- Holds one ball bearing, 26 outside and 8 wide, of a 51,000 rpm spindle, and lets it float on rubber for damping.
- Two in each pump, one inverted; 1,200 a year.
- Housing bore: 34 mm. Damping comes from two O-rings of 2 mm cord and 30.5 mm bore.
- One end face takes 90 N of axial preload, from a spring 25 inside and 30 outside, or against a fixed plate. The carrier must slide under that force.
- In the inverted place a fixed shoulder lies 13.7 mm from the plate and must catch the carrier after 0.2 mm.
- The bearing is retained by a DIN 472 circlip, 26 × 1.2.
- Oil flows through the bearing, whose outer ring is 21 mm inside. A 14 mm shaft collar passes through the loaded end.
- Fore-vacuum, warm oil, no coatings.

The carrier is a short cup, turned from 304L. It needs no coating in vacuum, and grows less than aluminium, which would loosen the bearing more as it warms.

The outside is 33.6 mm, free to move 0.2 mm all round in the bore. Ring grooves at 30.5 mm leave 1.75 mm for the 2 mm cord. That 12.5% squeeze is about half that of a normal static seal, so the spring can still slide the carrier.

A 2 mm lip at the loaded end passes the thrust into the outer ring. Its 22 mm hole leaves the bearing's oil path open.

The circlip groove is 27.2 mm in diameter. It falls behind a ring groove, and the wall between them is 1.65 mm, the thinnest place. Total height is 13.5 mm, which gives the 0.2 mm gap at the shoulder.

CAD program (build123d, mm):

```python
"""Bearing carrier."""

from build123d import *

EDGE = 0.4
GLAND_W = 3
BEARING_D = 26
BEARING_W = 8
CARRIER_D = 33.6
CARRIER_H = 13.5
CARRIER_LIP = 2
CARRIER_BORE = 22
DAMPER_ROOT, DAMPER_Z = 30.5, (3.5, 10)  # squeezed 12 %, so that the spring can slide the carrier
CLIP_D = 27.2
CLIP_SLOT = 1.3
CUT = Mode.SUBTRACT


def wall(inner, outer, low, high, mode=Mode.ADD):
    """A rectangle of a half section, between two diameters and two heights."""
    with Locations(((inner + outer) / 4, (low + high) / 2)):
        Rectangle((outer - inner) / 2, high - low, mode=mode)


def break_corners(half, size=EDGE):
    """Chamfers the outside corners of a half section, but not those of its lead-ins."""
    face = half.face()
    quadrants = lambda v: sum(face.is_inside((v.X + x, v.Y + y)) for x in (-0.02, 0.02) for y in (-0.02, 0.02))
    sloped = [v for e in half.edges() if 0.1 < abs((e % 0).X) < 0.6 for v in e.vertices()]
    chamfer([v for v in half.vertices() if v.X > size and quadrants(v) == 1 and v not in sloped], size)


clip = CARRIER_LIP + BEARING_W
with BuildPart() as carrier:
    with BuildSketch(Plane.XZ) as half:
        wall(BEARING_D, CARRIER_D, 0, CARRIER_H)
        wall(CARRIER_BORE, CARRIER_D, 0, CARRIER_LIP)
        break_corners(half)
        wall(BEARING_D, CLIP_D, clip, clip + CLIP_SLOT, CUT)
        for z in DAMPER_Z:
            wall(DAMPER_ROOT, CARRIER_D, z - GLAND_W / 2, z + GLAND_W / 2, CUT)
    revolve(axis=Axis.Z)

result = carrier.part
```
